- In an animatronic head, two parallel 4 mm steel rods push a pair of eyes. A cross rod joins them rigidly, and the first rod has its own close guide. This guide carries the second rod.
- Motion: 9 mm along the rod, greased.
- Alignment: the second rod may lie up to 0.5 mm to either side of its nominal line. Up and down it should stay within 0.2 mm.
- Datum: the flat mounting face. The rod's axis is 6.5 mm from it.
- Fixing: one M4 bolt under the rod, at the guide's middle in one place and 10 mm ahead of the middle in the other. A 3.2 mm nut may lie on the rod's side.
- Room along the rod: 35.6 mm, centred on the guide's middle, with the rod's motion already taken off.
- Load: the rod's weight and under 5 N across it.
- Number: 20 a year.

If both rods were held closely, any error in their spacing would jam them. This guide therefore supports the rod but leaves it free sideways. Each lug has a cross slot 5.4 mm long and 4.2 mm high: 0.7 mm of freedom to each side and 0.2 mm up and down.

It is a U of 0.8 mm soft steel, 10 mm wide, laser-cut with its slots, bent twice, tumbled and nickel-plated. The slots need no reaming, since the first rod does the steering.

The lugs are 34 mm apart over their outer faces, which fits the 35.6 mm room with 0.8 mm to spare at each end. Over that length 0.2 mm of play lets the rod tip by only about a third of a degree.

The nut just fits under the rod: 0.8 mm of sheet and 3.2 mm of nut make 4 mm, and the rod's underside is at 4.5 mm. Three holes at 10 mm pitch in the base let one piece serve both mounting places.

The model, in OpenSCAD:

```openscad
// Slotted guide. For the second rod, which it carries and leaves free sideways.

$fn = 96;
eps = 0.1;

T = 0.8;  // sheet
BEND_R = 0.8;
PITCH = 10;
HOLE = 4.3;
STRIP = 10;
GUIDE_L = 34;
GUIDE_RISE = 6.5;
GUIDE_SLOT_L = 5.4;  // across the rod
GUIDE_SLOT_W = 4.2;  // high

end = GUIDE_L / 2;
high = GUIDE_RISE + STRIP / 2;

// Section of the bent strip, closed above the ends of the guide.
module folded() {
    r = BEND_R + T;
    difference() {
        offset(r = r) bend_centres(r);
        offset(r = BEND_R) bend_centres(r);
    }
}

module bend_centres(r) {
    translate([r - end, r]) square([GUIDE_L - 2 * r, high]);
}

// The guide seen along its length, with round ends.
module round_end() {
    translate([0, GUIDE_RISE]) circle(d = STRIP);
    translate([-STRIP / 2, -eps]) square([STRIP, GUIDE_RISE + eps]);
}

module slot(length, d) {
    hull()
        for (side = [-1, 1])
            translate([side * (length - d) / 2, 0]) circle(d = d);
}

// Extrudes a YZ profile through both upright ends.
module along_guide() {
    rotate([90, 0, 90])
        linear_extrude(GUIDE_L + 2 * eps, center = true) children();
}

difference() {
    intersection() {
        rotate([90, 0, 0])
            linear_extrude(STRIP + 2 * eps, center = true) folded();
        along_guide() round_end();
    }
    along_guide()
        translate([0, GUIDE_RISE]) slot(GUIDE_SLOT_L, GUIDE_SLOT_W);
    for (k = [-1:1])
        translate([k * PITCH, 0, 0])
            cylinder(d = HOLE, h = 3 * T, center = true);
}
```
